Five air tubes leave the back of a therapy glove, and five hoses go on to a table unit. They join just above the wrist. Design the housing that keeps the joints in one row and takes a tug of 20 N on any one hose.

Datum: the middle of the housing's open front face, x across the arm, z up. Tubes and hoses are 6 mm outside. Their centres are at x = 0 and ±16.5 with z = -1, and at x = ±30.5 with z = -3.8. Each joint is a barbed union with two 6.8 mm flanges, 18.5 apart over their outer faces. A lid 2.4 thick closes the front from inside the rim, with 2.2 × 9.5 tapping screws at x = ±8.5 and ±23.5, z = 0.

It rides on the tubes and is not fixed to the arm. Keep within 105 × 35 × 28 mm, with no sharp edges, as it is in full view. 10,000 a year.

A tug on a hose pulls its union against the rear face, so that face should be solid and the lid should go in front. The housing is a cup 23 mm long, closed at the back and moulded in ABS in a polished cavity. Its 6.2 mm holes pass the hose but stop the 6.8 flange: 20 N on that ring of 6.1 mm² is 3.3 MPa.

With a 1.8 mm wall and the 2.4 mm lid, 18.8 mm stays free inside. The unions have 0.3 mm of play and need no screws of their own. Four posts about 4.8 mm thick stand between them and take the lid's screws.

The section is a bar 14 mm high with both ends bent down. Its corners are rounded to 3.5 mm and the rear edge to 1.2. One end carries a round boss of 15.5 mm with a recess 5 mm deep. Over the boss it is about 90 mm wide. The sides have 0.6° of draft.

Those radii alone would leave two edges square, which the brief does not allow: the outer edge of the front rim and the mouth of the recess. Both are rounded to 0.5 mm. So are the two corners where the boss meets the bar, so that the rim's radius runs on through them. The mould parts 0.5 mm behind the rim.

CAD program (build123d, mm):

```python
"""Wrist guide."""

from build123d import *

UP = (Align.CENTER, Align.CENTER, Align.MIN)
DOWN = (Align.CENTER, Align.CENTER, Align.MAX)
TUBE_D = 6
GUIDE_L, GUIDE_WALL, GUIDE_LID, GUIDE_DRAFT = 23, 1.8, 2.4, 0.6
GUIDE_EDGE = 0.5  # radius of the front rim, of the recess's mouth and of the corners beside the boss
GUIDE_HALF = [(26, -7), (35.5, -17), (44.5, -8), (29.5, 7)]  # the right half of its section
GUIDE_BOSS, GUIDE_BOSS_D, RECESS_D, RECESS_DEEP = (-39.5, 4.5), 15.5, 10, 5
GUIDE_HOLES = [(-30.5, -3.8), (-16.5, -1), (0, -1), (16.5, -1), (30.5, -3.8)]
GUIDE_SCREWS = [(x, 0) for x in (-23.5, -8.5, 8.5, 23.5)]
GUIDE_ROOM = GUIDE_L - GUIDE_WALL - GUIDE_LID
SMALL_PILOT = 1.75
SMALL_BOSS_D = 4.8


def guide_outline(wall=0.0):
    with BuildSketch() as outline:
        Polygon(*GUIDE_HALF, *[(-x, z) for x, z in reversed(GUIDE_HALF)], align=None)
        fillet(outline.vertices(), 3.5)
        # bar and boss are drawn larger and set in again, which rounds the two corners where they meet
        offset(amount=GUIDE_EDGE)
        with Locations(Pos(*GUIDE_BOSS) * Rot(Z=-45)):
            Circle(GUIDE_BOSS_D / 2 + GUIDE_EDGE)
            Rectangle(GUIDE_BOSS_D / 2, GUIDE_BOSS_D + 2 * GUIDE_EDGE, align=(Align.MIN, Align.CENTER))
        offset(amount=-GUIDE_EDGE - wall)
    return outline.sketch


def guide_form(wall=0.0):
    """The guide stands on its open end, which faces the fingers; z runs back along the forearm."""
    lean = GUIDE_DRAFT * 0.01745  # the draft's tangent
    ends = [Pos(0, 0, z) * guide_outline(wall + z * lean).face().outer_wire() for z in (0, GUIDE_L - wall)]
    return Solid.make_loft(ends, ruled=True)


with BuildPart() as guide:
    add(guide_form())
    fillet(guide.edges().group_by(Axis.Z)[-1], 1.2)
    fillet(guide.edges().group_by(Axis.Z)[0], GUIDE_EDGE)  # the front rim; the mould parts behind it
    add(guide_form(GUIDE_WALL), mode=Mode.SUBTRACT)
    with Locations((*GUIDE_BOSS, GUIDE_L - 1)):
        Cylinder(GUIDE_BOSS_D / 2 - 1, RECESS_DEEP + GUIDE_WALL - 1, align=DOWN)
    with Locations((*GUIDE_BOSS, GUIDE_L)):
        Cone(RECESS_D / 2 - 0.5, RECESS_D / 2, RECESS_DEEP, align=DOWN, mode=Mode.SUBTRACT)
    fillet(guide.faces().sort_by(Axis.Z)[-1].inner_wires()[0].edges(), GUIDE_EDGE)  # the recess's mouth
    with Locations(*[(x, z, GUIDE_LID) for x, z in GUIDE_SCREWS]):
        Cone(SMALL_BOSS_D / 2 - 0.1, SMALL_BOSS_D / 2 + 0.1, GUIDE_ROOM, align=UP)
        Cone(SMALL_PILOT / 2 + 0.03, SMALL_PILOT / 2 - 0.15, GUIDE_ROOM - 1, align=UP, mode=Mode.SUBTRACT)
    with Locations(*[(x, z, GUIDE_L) for x, z in GUIDE_HOLES]):
        Cylinder(TUBE_D / 2 + 0.1, GUIDE_WALL, align=DOWN, mode=Mode.SUBTRACT)

result = guide.part
```
